Turning a small lever under a compass by 135 degrees must raise a fulcrum by about 0.4 mm, so that the needle stays free; this part links the two. Heights are from the base: the lever, with a 6 mm hole sunk 1.2 mm into its top, lies from 0.2 to 2.7 mm and is held by an M2 screw from below; the hole above is 9.8 mm across up to 5.5 mm, then tapped M9 x 1 up to 12. At the top a rocking plate with a cone-shaped dimple, 1.4 mm across, must rest at 12.7 mm under 13 N, while a pin 1.9 mm off the axis, its tip at 10.5 mm, must be stopped after 0.8 mm of travel. Splashes reach it from below, the height must be adjustable at assembly wherever the thread starts, and 1,500 are built each year.

The thread does the lifting: 135 degrees of a 1 mm pitch is 0.375 mm. The bushing is turned from C360 brass, which is non-magnetic and runs well in an aluminium thread.

On top a post 1.4 mm across ends in a 60 degree point for the dimple. At 13 N its tip, 0.3 mm across, carries about 180 MPa, which half-hard brass stands. The flat face round it, at 9.7 mm, stops the pin.

Under the thread a neck 7.2 mm across takes an O-ring of 1.5 mm cord. In the 9.8 mm bore that leaves 1.3 mm, a squeeze of 13%, and a 9.6 mm flange keeps the ring in.

To make the thread's start irrelevant, the lower end has a 1 mm screwdriver slot and a round spigot, 0.04 mm over the lever's hole. The fitter sets the height by the slot, then draws the lever on at its stop with the M2 screw. That screw's hole is blind, so no water passes through.

The part in CadQuery (millimetres):

```python
"""Mode bushing. Screwing it in raises the swash plate's fulcrum, which leaves the needle free while the lid is open.
It is set by its slot, 55 degrees short of where the needle's clamp lets go; then the lever is drawn onto its spigot."""

from math import cos, hypot, radians, tan
import cadquery as cq

WELL = (27.5, 4.3)
DRIVER_SLOT = (1, 1)
BUTTON_X = 25.5
LOCK_Y = 28.6
ROCK = 1.9
LEDGE_Z = 10.2
LIFT_T = 1
LIFT_SAG = 1.5
SWASH = (6.4, 2.8, 0.8)
SWASH_TILT = 12
SWASH_GAP = 0.45
DIMPLE_D = 1.4
MODE_BORE = (9.8, 5.5)
MODE_THREAD = (9, 12)
MODE_Z, MODE_NECK, MODE_SPIGOT, ROCKER_D, LEVER_TAP_Z = (1.5, 2.7, 3.4, 5.2, 9.7), 7.2, 6, 1.4, 6
PLUNGER_X = BUTTON_X - 2 * ROCK
LIFT_REACH = hypot(PLUNGER_X, LOCK_Y)
FULCRUM = WELL[0] - 0.05
DRILL_POINT = tan(radians(31))
LEAD_TAN = tan(radians(30))  # the point's half angle is 30 degrees
TAIL_Z = LEDGE_Z + LIFT_T + (LIFT_REACH - FULCRUM) * tan(radians(LIFT_SAG))
SWASH_RISE, DIMPLE = tan(radians(SWASH_TILT)) * ROCK, DIMPLE_D / 2 * DRILL_POINT
SWASH_Z = TAIL_Z + SWASH_GAP + SWASH[2] + SWASH_RISE  # the plate's top, over its fulcrum
ROCKER_Z = SWASH_Z - (SWASH[2] - DIMPLE) / cos(radians(SWASH_TILT))


r, thread, spigot, post, (z0, z1, z2, z3, z4) = MODE_BORE[0] / 2 - 0.1, MODE_THREAD[0] / 2, MODE_SPIGOT / 2 + 0.02, ROCKER_D / 2, MODE_Z
point = ROCKER_Z - 0.12
bushing = (
    cq.Workplane("XZ")
    .polyline([(0, z0), (spigot - 0.2, z0), (spigot, z0 + 0.3), (spigot, z1), (r, z1), (r, z2), (MODE_NECK / 2, z2), (MODE_NECK / 2, z3), (thread, z3),
               (thread, z4 - 0.4), (thread - 0.6, z4), (post, z4), (post, point - (post - 0.15) / LEAD_TAN), (0.15, point), (0, point)])  # M9 x 1; its relief is the seal's groove
    .close()
    .revolve(360, (0, 0, 0), (0, 1, 0))
)
bottom = cq.Workplane("XY", origin=(0, 0, z0))
bushing = (
    bushing
    .cut(bottom.box(2 * MODE_SPIGOT, *DRIVER_SLOT, centered=(True, True, False)))
    .cut(bottom.circle(2 / 2).extrude(LEVER_TAP_Z - z0))  # M2
    .cut(bottom.circle(1.6 / 2).extrude(LEVER_TAP_Z + 0.7 - z0))
)

result = bushing
```
